- Protects the lens of a racing drone's camera when the drone hits a gate or the ground nose first.
- Datum: the camera's front face, on the lens axis; z forward, y toward the camera's top.
- The camera's face is 14 mm square. The lens barrel is 11 mm across and ends at z = 10.3. Its glass, 8.4 mm across, bulges to z = 10.7.
- The picture must stay free at the edges.
- When the camera tilts up, the guard swings into a plate above it. The plate has a mouth 15.8 mm wide that narrows to a slot 4.8 mm wide. The tilt axis lies 2.5 mm behind the camera's face, 8.3 mm below the plate and 2.3 mm behind the plate's front edge. At 61° the guard meets the plate and stops the tilt.
- The camera tilts between two cheeks, 16.6 mm apart, that reach past its face.
- Staff replace it by hand, without tools.
- 2,000 a year, outdoors.

The rim has to meet the obstacle before the glass does. It stands at z = 11.5, 0.8 mm ahead of the bulge. That is a small margin, but a longer rim would enter the picture sooner. For the same reason the mouth opens in steps from 10.6 to 12.6 mm.

TPU absorbs the knock and also does the fastening: the 10.6 mm bore stretches over the 11 mm barrel, so the guard pulls off by hand.

The outside tapers from 15.6 to 15.0 mm, which draws from the mould. On the barrel it swells by about 0.3 mm, to 15.9 mm at the root, which is wider than the plate's mouth. But the root's sides stay below the plate: at full tilt the mouth takes in the guard only from about 2.5 mm above the lens axis, where the guard is 14.7 mm wide and passes with 0.5 mm free on each side. A rib 2.8 mm wide on top runs in the slot with 1 mm free on each side. Below, a flat chin 1.8 mm thick lies on the camera's face and covers its lower half.

The mould parts at the face that lies on the camera, with the gate at the chin, away from the rim.

The part in FreeCAD (millimetres):

```python
"""Lens guard. z = 0 is the camera's face; CAMERA_FRONT, LENS_FRONT and GUARD_FRONT count from the tilt axis, 2.5 behind it."""

import FreeCAD as App
import Part
from FreeCAD import Vector

CAMERA_FRONT = 2.5
LENS_D = 11
LENS_FRONT = 12.8
GUARD_D, GUARD_ROOT_D, GUARD_FRONT, GUARD_MOUTH, GUARD_FLANGE = 15, 15.6, 14, 12.6, 1.8
GUARD_STEP_D, GUARD_RIB_W, GUARD_RIB_H = 11.6, 2.8, 9.6
GUARD_STRETCH = 0.4

length = GUARD_FRONT - CAMERA_FRONT
part = Part.makeCone(GUARD_ROOT_D / 2, GUARD_D / 2, length)
part = part.makeChamfer(0.4, [e for e in part.Edges if e.CenterOfMass.z > length - 0.01])

# chin that lies on the camera's face
chin_w, chin_h = GUARD_ROOT_D + 0.2, GUARD_ROOT_D / 2 + 0.4
chin = Part.makeBox(chin_w, chin_h, GUARD_FLANGE, Vector(-chin_w / 2, -GUARD_ROOT_D / 4 - chin_h / 2, 0))
chin = chin.makeFillet(2.5, [e for e in chin.Edges if e.BoundBox.ZLength > GUARD_FLANGE / 2])

# rib that runs in the top plate's notch
x = -GUARD_RIB_W / 2
profile = Part.makePolygon([
    Vector(x, 0, 0),
    Vector(x, GUARD_RIB_H, 0),
    Vector(x, GUARD_RIB_H - 1.2, length - 0.6),
    Vector(x, 0, length - 0.6),
    Vector(x, 0, 0),
])
rib = Part.Face(profile).extrude(Vector(GUARD_RIB_W, 0, 0))

part = part.fuse(chin).removeSplitter()
part = part.fuse(rib).removeSplitter()

step = GUARD_FRONT - LENS_FRONT
part = part.cut(Part.makeCylinder((LENS_D - GUARD_STRETCH) / 2, length + 2, Vector(0, 0, -1)))
part = part.cut(Part.makeCylinder(GUARD_STEP_D / 2, step + 1, Vector(0, 0, length - step)))
part = part.cut(Part.makeCylinder(GUARD_MOUTH / 2, step / 2 + 1, Vector(0, 0, length - step / 2)))

result = part.removeSplitter()
Part.show(result)
```
